- Soft cushion for the crook between thumb and index finger on a rehabilitation glove. Objects held in the hand rest against it.
- Sits on the outer face of a cloth strap, 24 mm wide and 1.5 mm thick.
- Datum: the start of the strap's bend. There the strap turns through 68° on an 11 mm radius, with the cushion on the outside of the bend. It lies flat for at least 30 mm before the bend and about 9.6 mm after it, where it turns on the same way, over the back of the hand, on a 5 mm radius. By the end of those 9.6 mm its middle line has also swung about 6 mm toward the wrist.
- A sewing machine can reach the strap's middle line.
- Must stay soft, add almost no mass and follow the bend without creasing across it.
- Used indoors, on the outside of the glove.
- 30,000 a year.

A flat pad would be pulled thin over a bend this tight, so the cushion is formed to the bend from the start. It is 1.5 mm jersey-faced neoprene, shaped warm over two ribs, pressed down between them, and trimmed.

The section is two hollow rolls side by side, each with a 4.2 mm inner radius. The air inside makes them soft, where a solid block would be stiffer and heavier. They stand 6.5 mm off the strap. A rounded crease between them gives the seam a line to follow, and that seam quilts the pad to the strap. So the crease is formed right down to the strap. Its inside lies there, pressed flat by less than 0.1 mm, and up to the bend the long edges stand on the strap too. Rolls as high and as far apart, but with a 7 mm radius and trimmed to 26 mm across both, would meet too soon: the inside of the crease would stand 2.4 mm off the strap, and the long edges 0.6 mm. Sewn like that, each roll would tip toward the seam until its long edge rests on the strap, and the pad would stand only about 5 mm high. The crease is 5 mm deep and about 2 mm wide at its bottom, so it is sewn with a narrow presser foot, which pushes the soft rolls aside.

The pad is 24.4 mm wide, so up to the bend it just covers the strap's 24 mm. Past the bend the strap swings aside: at the front end the pad overhangs it by about 4 mm on one side and leaves its edge bare on the other, but the seam still runs well inside the strap. The pad runs 30 mm back from the bend. Past the bend it is cut off level, 10 to 13 mm on, so both its ends lie out of the crook. The rear end lies on straight strap. The front end runs about 0.5 mm into the strap's next turn, where the strap has fallen away by less than 0.1 mm, so the pad needn't bend there.

The model, in build123d:

```python
"""Web pad. The origin is the start of the bend, in the middle of the strap's thickness; x runs along the strap, and the cushion lies on its -z side."""

from build123d import *

CLOTH_T = 1.5                   # jersey-faced neoprene
WEB_TURN, WEB_R, PAD_LEGS = 68, 11, (30, 16)        # the strap's turn and its radius, and how far the cushion reaches behind the start of the bend and above it
LOBE_R, LOBE_W, LOBE_SUNK = 4.2, 13, -0.8           # the cushion's two rolls: inner radius, spacing, and how far their centres lie under the strap's face (negative: outside it)
LOBE_CREASE = 1                                     # the radius of the crease between them


def round_the_web(section, beyond=0):
    """A section across the wide strap, carried along it through the web of the thumb."""
    axle = Axis((0, 0, WEB_R), (0, -1, 0))
    with BuildPart() as part:
        extrude(section, PAD_LEGS[0] + beyond, dir=(-1, 0, 0))
        revolve(section, axle, WEB_TURN)
        extrude(section.rotate(axle, WEB_TURN), PAD_LEGS[1] + beyond, dir=Vector(1, 0, 0).rotate(Axis.Y, -WEB_TURN))
    return part.part


def lobes(radius):
    """Both rolls at this radius, and the crease that leads from one to the other by way of the strap's face."""
    half, level, reach = LOBE_W / 2, LOBE_SUNK - CLOTH_T / 2, LOBE_R + CLOTH_T + LOBE_CREASE
    drop, crease = (reach ** 2 - half ** 2) ** 0.5, reach - radius      # from the rolls' centres down to the crease's, and its radius here
    x, y = half * crease / reach, level - drop * radius / reach         # where roll and crease meet
    with BuildSketch() as both:
        with BuildLine():
            ThreePointArc((-x, y), (0, level - drop + crease), (x, y))
            for side in (1, -1):
                ThreePointArc((side * x, y), (side * half, level - radius), (side * (half + radius), level))
            Polyline((half + radius, level), (half + radius, crease), (-half - radius, crease), (-half - radius, level))
        make_face()
    return both.sketch


with BuildSketch(Plane.YZ) as section:
    add(lobes(LOBE_R + CLOTH_T))
    add(lobes(LOBE_R), mode=Mode.SUBTRACT)
    with Locations((0, -CLOTH_T / 2)):
        Rectangle(2 * LOBE_W, LOBE_W, align=(Align.CENTER, Align.MAX), mode=Mode.INTERSECT)
with BuildPart() as pad:
    add(round_the_web(section.sketch))
    split(bisect_by=Plane.XY.offset(PAD_LEGS[1]), keep=Keep.BOTTOM)

result = pad.part
```
